A metering syringe draws and pushes solvent with a thin wire plunger in a precision glass barrel. The tip on the wire's end makes the seal.

- Barrel bore: 2.3 mm.
- Wire: 1.36 mm, knurled over its last 3 mm; the datum is its end.
- At the top of the stroke a fixed seal stands 2.5 mm beyond the datum. As little liquid as possible should stay between the two.
- Stroke: 60 mm, both ways, with up to 10 N from the drive. The tip must not be pulled off when drawing.
- Wetted by water, methanol, acetonitrile and ethanol, at 10 to 40 °C; runs without grease.
- Each tip may be matched to its barrel.
- Quantity: 400 a year.

The tip has to slide dry on glass and bear every solvent listed, so it is PTFE, turned from rod. Only a short land seals: 2.34 mm across and 1.4 mm long, 0.04 mm over the bore. The rest is 2.26 mm and runs clear of the glass, which keeps friction to the land.

The land sits on the solid head, beyond the wire's end, so the knurl can't swell it. Behind it a 1.35 mm socket, 3 mm deep, is pressed over the knurled wire, which bites into the 0.45 mm wall and holds the tip on the drawing stroke. The head is 2 mm long and stops 0.5 mm short of the fixed seal, so about 2 microlitres stay behind.

The model, in CadQuery:

```python
"""Plunger tip."""

import cadquery as cq

SYRINGE_BORE = 2.3
TIP_SOCKET = 3
SEAL_FIT = 0.04  # the land is this much over the bore, on the diameter

land, skirt = (SYRINGE_BORE + SEAL_FIT) / 2, SYRINGE_BORE / 2 - 0.02

result = (
    cq.Workplane("XZ")
    .polyline([
        (0.675, -TIP_SOCKET),
        (skirt, -TIP_SOCKET),
        (skirt, 0),
        (land, 0.3),
        (land, 1.7),
        (skirt, 2),
        (0, 2),
        (0, 0),
        (0.675, 0),
    ])
    .close()
    .revolve(360, (0, 0, 0), (0, 1, 0))
)
```
